Under the cutting point of a laser pocket machine, this part closes the table's opening from below, lets beam, smoke and scraps through, and carries the waste pipe, 50 mm outside and 44 mm inside, centred on the beam. Counting from the beam axis at the table's underside (x right, y to the rear), it lies against the table, which has a 16 mm hole on the axis and countersunk M4 holes at x −65 and 30, y −52 and 30, whose screws reach 5 mm below the underside; the sewing bed leaves room as far as x 55. The beam is 100 W and under 1 mm wide here, a fan draws about 2 kPa through the pipe, and 300 are needed a year.

The pipe has to hang from this part without leaks, so I make both of mild steel and weld them. The plate is cut by laser from 5 mm sheet, which gives the M4 screws their full 5 mm of thread without nuts. It is zinc plated against damp smoke residue.

The outline is 117 x 104 mm with 8 mm corners. That leaves 11 mm from each screw's axis to the edge and stops 14 mm short of the limit at x 55.

A 6 mm hole on the axis passes the beam with some millimetres to spare for alignment. Six 5 mm holes on a 9 mm radius add air. Their weakness is that the table's 16 mm hole uncovers only their inner 1.5 mm, so about half of the draught goes through the middle. If smoke lingers in test, those holes should move inward.

CAD program (CadQuery, mm):

```python
"""Cutting plate. X, y and z count from the needle hole in the table's top: the beam axis is at x = -122, y = 0, and the table's underside at z = -3."""

import cadquery as cq

TABLE_T = 3
BED_TOP = -TABLE_T
LASER_X = -122
WASTE_Z = (-88, BED_TOP - 5)

CUTTING_PLATE_SCREWS = [(x, y) for x in (-187, -92) for y in (-52, 30)]  # ISO10642 M4x8


def make_cutting_plate():  # beam, smoke and scraps pass through it into the waste pipe
    plate = (
        cq.Workplane("XY", origin=(-198, -63, WASTE_Z[1]))
        .box(117, 104, BED_TOP - WASTE_Z[1], centered=False)
        .edges("|Z")
        .fillet(8)
    )
    plate = (
        plate.faces(">Z")
        .workplane(origin=(LASER_X, 0, BED_TOP))
        .hole(6)
        .polarArray(9, 0, 360, 6)
        .hole(5)
    )
    return (
        plate.faces(">Z")
        .workplane(origin=(0, 0, BED_TOP))
        .pushPoints(CUTTING_PLATE_SCREWS)
        .hole(4)
    )


result = make_cutting_plate()
```
